This is the right half of a toy dog's rump with its hind leg, closed by its left counterpart at y = 0 (waist axis at x = 0, x backward, floor at z = 0). It laps over the front body's ball, 11.5 mm in radius and 12.7 mm half height, centred at z = 23.6. The rump swings 10° each way on it and rolls 6.5° about an axis at z = 30. The ball offers cross grooves at x = 0.2 on top and x = 3.4 below, and a side notch from x = 2, for stops.

A rocker's tongue, 3 mm high, enters at z = 30, x = 14.6 to 16.25, y = 6.2 to 9.7. The tail's post stands at x = 20: 4.4 mm across near z = 36, and 2.2 mm near z = 27. Between them it carries a flange and a clipped-on lever, up to 5.8 mm across the post, from z = 31.9 to 34. The paw's sole takes a 5 × 6 × 0.6 mm pad centred at x = 21.6, y = 13. A glued cover closes the leg's inner side from z = 2 to 10, with a 1.6 mm peg at x = 24.85, z = 5.4. A hand pushes the tail sideways with 20 N. We make 300,000 a year; moulds may have two slides.

The shell is skin, tail bearing and end stop in one, so I mould it in ABS with a 1.3 mm wall, which thins to about 1.1 mm at the sides of the ball's socket. Two slides form toes and sole.

The roll axis lies 6.4 mm above the ball's centre, so rolling shifts the rim 6.4 × sin 6.5° = 0.7 mm sideways. The socket is therefore 12.85 mm in radius, 1.35 mm clear of the ball.

The tail load is 20 N × 20 mm = 400 N mm about the waist. A side rib, 1.8 mm thick and 4.5 mm long, meets the notch 10.1 mm from the axis with 40 N. Its root, 2.1 mm further out, sees about 14 MPa. Two cross ribs, 1.5 mm thick, take pulls and pushes.

The tail runs in half bores of 4.6 and 2.4 mm, one under the skin and one in a shelf. Both are open at the seam, so the post is laid in before the rump is closed. The tongue's slot has 0.05 mm a side for bonding, and three peg holes line up the seam.

The part in CadQuery (millimetres):

```python
"""Right rear shell."""

import math
import cadquery as cq

WALL = 1.3
DRAFT = 1
FIT = 0.05  # each side of a bonded peg, tab or plug
PEG_D, SMALL_PEG_D, PEG_L, BOSS_D = 1.6, 1.2, 2, 3.6
HIND = dict(
    rows=((0, 19.5, 27.5, 9.5, 17.3), (6, 19.6, 28.7, 7.6, 17.3), (12, 16, 28.2, 6.6, 17.6), (18, 10, 25, 4.8, 17.2),
          (24, 9, 23.2, 3, 16.2), (30, 9.4, 21.8, 1.6, 13.6), (36, 10.5, 19.5, 0, 10)),
    paw=(20.2, 13), belly=11.2, cleft=(1, 21), splay=5,
    seam=((16.6, 2), (15.4, 3.4), (16.6, 5.1), (20.4, 6.3), (21, 10)))
TOE_PITCH = 3.7
SOLE_Z = 0.4  # the ribs of the pads stand this far out of the soles
PAD_BEHIND = 1.4
PAD_L = 5
PAD_W = 6
PAD_H = 0.6
WAIST_Z = 23.6
SOCKET_R, SOCKET_H = 12.85, 13.45  # wide enough for the roll, which moves the rim sideways
RIM_X, RIM_LEAN = -1.4, 9
CROSS_RIBS = ((0.2, 35.45, 40), (3.4, 12.8, 8))
CROSS_RIB_T = 1.5
STOP_RIB_X, STOP_RIB_Y, STOP_RIB_T = (4, 8.5), 9, 1.8
REAR_PEGS = ((11, 38.2), (22.4, 23), (16.8, 14.2))
TAIL_AT = (20, 0, 37.5)
STALK_D = 4.4
TAIL_FLANGE_T = 0.9
TAIL_SPIGOT_D = 2.2
TAIL_SHELF = (-11.2, -9.9)
DIMPLE_BEAD_AT, DIMPLE_BEAD_D = (-3.3, 0.9), 2.8  # a bead inside the rump backs the dimple under the curl
LEVER_Z = -4.7
LEVER_T = 1.2
PRONG_RISE = 0.4
BEARING_FRONT_X = -3.4
BEARING_STEP_X = -1.8
JAW_T = 0.7
RUN = 0.1
UPRIGHT_X = (16.3, 17.8)
ROLL_Z = 30
SLEEVE_X = (10.35, 14.6)
ROCKER_T = 1.1
WING_Y, TONGUE_W, TONGUE_L = 6.2, 3, 3.5  # the wings' shoulders centre the rump
ROCKER_X = (UPRIGHT_X[0] - FIT - ROCKER_T, UPRIGHT_X[0] - FIT)
WING_X = (SLEEVE_X[1], ROCKER_X[1])


def sin(a):
    return math.sin(math.radians(a))


def cos(a):
    return math.cos(math.radians(a))


def tan(a):
    return math.tan(math.radians(a))


def merge(a, b, blend):
    near = max(blend - abs(a - b), 0)
    return min(a, b) - (near**3 / (6 * blend**2) if near else 0)


def common(a, b, blend):
    return -merge(-a, -b, blend)


def clay(*masses):
    """Masses (blend, form), each blended into those before it; a negative blend scoops it out."""

    def form(x, y, z):
        d = 99
        for blend, mass in masses:
            d = merge(d, mass(x, y, z), blend) if blend >= 0 else common(d, -mass(x, y, z), -blend)
        return d

    return form


def egg(centre, radii, tilt=0, full=2, ahead=0):
    """An ellipsoid, squarer if full is over 2; ahead draws its front half out into a barrel of that length."""
    (cx, cy, cz), (a, b, c), co, si = centre, radii, cos(tilt), sin(tilt)

    def form(x, y, z):
        u, w = (x - cx) * co + (z - cz) * si, (z - cz) * co - (x - cx) * si
        p, q, r = (u / ahead) ** 2 if ahead and u < 0 else abs(u) / a, abs(y - cy) / b, abs(w) / c
        k = (p**full + q**full + r**full) ** (1 / full) + 1e-9
        return (k - 1) / (math.hypot((p / k) ** (full - 1) / a, (q / k) ** (full - 1) / b, (r / k) ** (full - 1) / c) + 1e-9)

    return form


def column(leg, shank=True, bridge=True):
    """A leg through elliptic sections, which sinks into the body at its top. The bridge runs from it to the
    middle of the body and arches over the belly line, so that the half body draws from its mould."""
    rows, belly, (cleft_side, cleft_z) = leg["rows"], leg["belly"], leg["cleft"]
    weights = [1 / math.prod(r[0] - other[0] for other in rows if other is not r) for r in rows]

    def form(x, y, z):
        share = [w / (min(max(z, rows[0][0]), rows[-1][0]) + 1e-7 - r[0]) for w, r in zip(weights, rows)]
        x0, x1, y0, y1 = (sum(s * r[i] for s, r in zip(share, rows)) / sum(share) for i in (1, 2, 3, 4))
        a, b = (x1 - x0) / 2, (y1 - y0) / 2
        p, q, sunk = (x - x0 - a) / a, (y - y0 - b) / b, max(z - 26.5, 0) ** 3 / 60
        oval = lambda q: ((k := math.hypot(p, q) + 1e-9) - 1) * k / (math.hypot(p / a, q / b) + 1e-9) + sunk
        if not bridge:
            return oval(q)
        cleft = 0.025 * min(max(cleft_z - z, 0), 8) * min(max(p * cleft_side, 0), 1)
        if not shank:
            return common(oval(max(q, 0)) + cleft * (y0 + b) + 0.02 * y, belly + 0.03 * y - z, 3)
        across = common(oval(max(q, 0)) + (0.02 - cleft) * min(q * b, 0), belly - 0.03 * y - z, 3)
        return merge(oval(q), across, min(max(belly + 2.5 - z, 0), 3) * min(max(-q, 0), 1))

    return form


def under(form, depth):
    """What lies deeper than depth under the surface of a form."""

    def inner(x, y, z):
        d = form(x, y, z)
        slope = math.hypot(form(x + 0.3, y, z) - form(x - 0.3, y, z), form(x, y + 0.3, z) - form(x, y - 0.3, z), form(x, y, z + 0.3) - form(x, y, z - 0.3)) / 0.6
        return d + depth * (0.3 + 0.7 * slope)

    return inner


def beyond(plane, offset=0):
    """All that lies on the side to which the plane's normal points, from offset along it."""
    (ox, oy, oz), (nx, ny, nz) = plane.origin.toTuple(), plane.zDir.toTuple()
    return lambda x, y, z: (ox - x) * nx + (oy - y) * ny + (oz - z) * nz + offset


def profile(form, foot, out, up, poles, count, first_step):
    """Points along the form's outline from pole to pole, in the half plane that stands out from its axis."""
    foot, out, up, step = foot.toTuple(), out.toTuple(), up.toTuple(), 0.4
    place = lambda r, h: tuple(f + r * o + h * u for f, o, u in zip(foot, out, up))

    def settle(r, h):
        for _ in range(5):
            d = form(*place(r, h))
            dr, dh = (form(*place(r + 1e-4, h)) - d) * 1e4, (form(*place(r, h + 1e-4)) - d) * 1e4
            slope = math.hypot(dr, dh)
            r, h = r - d * dr / slope**2, h - d * dh / slope**2
            if abs(d) < 0.01:
                break
        return r, h, -dh / slope, dr / slope

    line, end = [settle(0.2, poles[0])], settle(0.2, poles[1])
    while math.dist(line[-1][:2], end[:2]) > 1.2 * step and len(line) < 500:
        r, h, dr, dh = line[-1]
        line.append(settle(r + step * dr, h + step * dh))
    line = [p[:2] for p in (*line, end)]
    run = [0]
    for a, b in zip(line, line[1:]):
        run.append(run[-1] + math.dist(a, b))
    even, points = first_step * count or run[-1], []
    for t in (j / count for j in range(count + 1)):
        s = even * t + (run[-1] - even) * t**3
        k = min(sum(length <= s for length in run), len(run) - 1)
        k = max(k, 1)
        points.append(place(*settle(*(a + (b - a) * (s - run[k - 1]) / (run[k] - run[k - 1]) for a, b in zip(line[k - 1], line[k])))[:2]))
    return points


def sections(form, foot, top, start, around, count, first_step=0):
    """Closed sections of a form, ring after ring round the axis through two points inside it."""
    foot, top, start = cq.Vector(foot), cq.Vector(top), cq.Vector(start)
    up = (top - foot).normalized()
    first = (start - up * start.dot(up)).normalized()
    poles = []
    for h, way in ((0, -1), ((top - foot).Length, 1)):
        while (d := form(*(foot + up * h).toTuple())) < -1e-4:
            h -= way * max(d, -1) / 2
        poles.append(h)
    outs = [first * cos(360 * i / around) + up.cross(first) * sin(360 * i / around) for i in range(around)]
    return list(zip(*(profile(form, foot, out, up, poles, count, first_step) for out in outs)))


def lofted(rings):
    """A smooth solid through rings of points; the first and the last are laid flat and close it."""
    rings = [[cq.Vector(p) for p in ring] for ring in rings]
    for ring in (rings[0], rings[-1]):
        a, b, c = (ring[len(ring) * k // 3] for k in range(3))
        normal = (b - a).cross(c - a).normalized()
        ring[:] = [p - normal * (p - a).dot(normal) for p in ring]
    return cq.Solid.makeLoft(
        [cq.Wire.assembleEdges([cq.Edge.makeSpline([*ring, ring[0]], parameters=list(range(len(ring) + 1)))]) for ring in rings])


def side_plane(y):
    """A workplane at y with x to the right and z up; its normal is -y."""
    return cq.Workplane("XZ", origin=(0, y, 0))


def post(x, z, d, y0, y1, draft=DRAFT):
    """A round boss, peg or hole along y: d across at y0, and drafted thinner toward y1 (thicker, if draft is negative)."""
    length, foot, way = abs(y1 - y0), cq.Vector(x, y0, z), cq.Vector(0, y1 - y0, 0)
    if draft:
        return cq.Solid.makeCone(d / 2, d / 2 - length * tan(draft), length, foot, way)
    return cq.Solid.makeCylinder(d / 2, length, foot, way)


def block(xs, zs, y0, y1, draft=DRAFT, corner=0):
    """A rib or pocket along y, drafted in the same way."""
    ends = [cq.Sketch().rect(xs[1] - xs[0] - less, zs[1] - zs[0] - less) for less in (0, 2 * abs(y1 - y0) * tan(draft))]
    if corner:
        ends = [end.vertices().fillet(corner) for end in ends]
    return (
        side_plane(y0)
        .center(sum(xs) / 2, sum(zs) / 2)
        .placeSketch(ends[0], ends[1].moved(cq.Location(cq.Vector(0, 0, y0 - y1))))
        .loft(ruled=True)
        .val()
    )


def grown(span, by):
    return span[0] - by, span[1] + by


def slab(plane):
    """A large block on the side to which the plane's normal points."""
    return cq.Workplane(plane).rect(200, 200).extrude(100)


def together(*shapes):
    """Several tools for one cut."""
    return cq.Workplane("XY").newObject(list(shapes))


RIM = cq.Plane((RIM_X, 0, WAIST_Z), normal=(-1, tan(DRAFT), -tan(RIM_LEAN)))
LEFT_OF_MIDDLE = beyond(side_plane(-3).plane)


def leg_masses(leg):
    x, y = leg["paw"]
    toes = [(0.9, egg((x - 1.1, y + way * TOE_PITCH, 2.8), (5.2, 2.9, 3.9), full=2.2)) for way in (1, -1)]
    return [(0, egg((x - 1.7, y, 3), (6.1, 3, 4.2), full=2.2)), *toes, (3, egg((x + 2.4, y, 2.7), (5, 5.6, 3.8))), (3, column(leg))]


TRUNK = [
    (6, egg((10.4, 0, 28.4), (15, 11.9, 11.7), full=2.3)),  # rump
    (4, egg((15.8, 5.6, 29.6), (7.2, 7.2, 7.6))),  # haunch
    (2.5, egg((-2, 0, WAIST_Z), (24, 14, 14.6))),  # waist
]


def half_body():
    """The right half of the rear body with its leg, solid."""
    x, y = HIND["paw"]
    form = clay(*leg_masses(HIND), *TRUNK, (-2.5, beyond(cq.Plane.named("YX", (0, 0, 0.1)))), (-3, LEFT_OF_MIDDLE), (-3, beyond(RIM, 0.9)))
    return (
        cq.Workplane(obj=lofted(sections(form, (x + 2.5, y, 3), (14, -0.4, 37), (0, -1, 0), 144, 102, 0.5)))
        .cut(slab(cq.Plane.named("XZ")))
        .cut(slab(cq.Plane.named("YX", (0, 0, SOLE_Z))))
        .cut(slab(RIM))
    )


def body_room():
    room = under(clay((0, column(HIND, shank=False)), *TRUNK), WALL)
    socket = egg((0, 0, WAIST_Z), (SOCKET_R, SOCKET_R, SOCKET_H), ahead=20)
    form, x = clay((0, room), (0.3, socket), (-3, beyond(RIM, 4)), (-3, LEFT_OF_MIDDLE)), 11
    return lofted(sections(form, (x, 0, 25), (x, 6, 25), (0, 0, 1), 90, 60))


def leg_room():
    (x, y), shank = HIND["paw"], column(HIND, bridge=False)
    form = clay((0, lambda *p: shank(*p) + WALL), (2, egg((x + 1.4, y, 3.1), (5.2, 5, 2.2), full=2.5)),
                (-1.5, beyond(cq.Plane.named("XY", (0, 0, HIND["belly"] + 1.5)))), (-1.5, beyond(cq.Plane.named("YX"))))
    return lofted(sections(form, (x + 3.5, y, 3), (x + 3.5, y - 1, 11), (1, 0, 0), 48, 48))


def cover_seat():
    """The widest plane of the leg, facing inward."""
    return cq.Plane((0, HIND["paw"][1], 0), normal=(0, -1, -tan(HIND["splay"])))


def cover_window():
    """The outline of the inner leg cover, drawn through the leg with draft."""
    seam, inside, outside = HIND["seam"], 5, 20
    back = HIND["rows"][1][2] + 3

    def outline(y):
        inset = (y - HIND["paw"][1]) * tan(0.6 * DRAFT)
        low, top = seam[0][1] + inset, seam[-1][1] - inset
        line = [(seam[0][0] + inset, low), *((x + inset, z) for x, z in seam[1:-1]), (seam[-1][0] + inset, top)]
        return cq.Sketch().polygon([(back, low), *line, (back, top), (back, low)]).vertices("not >X").fillet(1)

    return (
        side_plane(inside)
        .placeSketch(outline(inside), outline(outside).moved(cq.Location(cq.Vector(0, 0, inside - outside))))
        .loft(ruled=True)
    )


def cover_peg():
    x, z = (HIND["seam"][-1][0] + HIND["rows"][1][2]) / 2, 5.4
    return x, z, HIND["paw"][1] - z * tan(HIND["splay"])


def pad_plug():
    x, y = HIND["paw"]
    return (
        cq.Workplane("XY", origin=(x + PAD_BEHIND, y, SOLE_Z))
        .placeSketch(cq.Sketch().rect(PAD_L, PAD_W).vertices().fillet(0.5))
        .extrude(PAD_H, taper=2 * DRAFT)
    )


def leg_hollow():
    """The window for the cover, and behind it the room in the leg with a socket for the cover's peg."""
    x, z, y = cover_peg()
    return (
        cq.Workplane(obj=leg_room())
        .cut(together(post(x, z, BOSS_D - 0.2, y - 1, y + 8, -DRAFT)))
        .union(slab(cover_seat()))
        .intersect(cover_window())
        .union(together(post(x, z, PEG_D + 2 * FIT, y - 0.5, y + 3.5, DRAFT / 2)))
    )


def cross_rib(x, tip, root):
    return block(grown((x, x), CROSS_RIB_T / 2), sorted((tip, root)), -1, 18, -DRAFT / 2)


def stop_rib():
    return block(STOP_RIB_X, grown((WAIST_Z, WAIST_Z), STOP_RIB_T / 2), STOP_RIB_Y, 18, -DRAFT / 2)


def tail_socket():
    """Room for flange and lever, the upper bearing, and the dimple under the curl."""
    pocket, journal = STALK_D / 2 + JAW_T + RUN, STALK_D / 2 + RUN
    floor, roof = LEVER_Z - TAIL_FLANGE_T - 0.3, LEVER_Z + LEVER_T + RUN
    return (
        cq.Workplane("XZ", origin=TAIL_AT)
        .polyline([(0, floor - 0.05), (pocket, floor), (pocket, roof), (journal, roof), (journal, -0.5),
                   (journal + 0.5, 0.4), (journal + 1.7, 1.45), (journal + 3.7, 4), (0, 4)])
        .close()
        .revolve(360, (0, 0, 0), (0, 1, 0))
    )


def tail_step():
    """The lower bearing, with a lead-in along the seam."""
    (x, _, z), (low, high), r = TAIL_AT, TAIL_SHELF, TAIL_SPIGOT_D / 2 + RUN
    foot, height = cq.Workplane("XY", origin=(x, 0, z + low - 0.5)), high - low + 1
    wide = r + 0.15
    narrow = wide - 0.6 / tan(60)
    lead_in = foot.polyline([(-wide, 0), (wide, 0), (narrow, 0.6), (-narrow, 0.6)]).close().extrude(height)
    return cq.Workplane("XY", origin=(x, 0, z + low - 0.5)).circle(r).extrude(height).union(lead_in)


def rear_half():
    (tail_x, _, tail_z), tongue_z = TAIL_AT, grown((ROLL_Z, ROLL_Z), TONGUE_W / 2)
    bosses = [post(x, z, SMALL_PEG_D + 2, -5, 18, -DRAFT / 2) for x, z in REAR_PEGS]
    socket = block(grown(WING_X, 1.2), grown(tongue_z, 1.2), WING_Y, 18, -DRAFT / 2, 0.6)
    tail_bearing = [block((tail_x + x, tail_x + 6), (tail_z + LEVER_Z + LEVER_T + 2.5 * RUN + rise, tail_z + 5), -5, 18, -DRAFT / 2)
                    for x, rise in ((BEARING_FRONT_X, PRONG_RISE), (BEARING_STEP_X, 0))]
    bead = post(tail_x + DIMPLE_BEAD_AT[0], tail_z + DIMPLE_BEAD_AT[1], DIMPLE_BEAD_D, -5, 18, -DRAFT / 2)
    shelf = block((UPRIGHT_X[1] + 0.3, tail_x + 8), grown([tail_z + z for z in TAIL_SHELF], -0.05), -5, 18, -DRAFT / 2)
    room = cq.Workplane(obj=body_room()).cut(
        together(*bosses, socket, *tail_bearing, bead, shelf, *(cross_rib(*rib) for rib in CROSS_RIBS), stop_rib()))

    tongue_slot = block(grown(WING_X, FIT), grown(tongue_z, FIT), WING_Y, WING_Y + TONGUE_L + 0.5, DRAFT / 2)
    return half_body().cut(
        together(*room.vals(), *leg_hollow().vals(), pad_plug().val(), tongue_slot, tail_socket().val(), tail_step().val()))


result = rear_half().cut(together(*(post(x, z, SMALL_PEG_D + 2 * FIT, 0, PEG_L + 1.5, 0) for x, z in REAR_PEGS)))
```
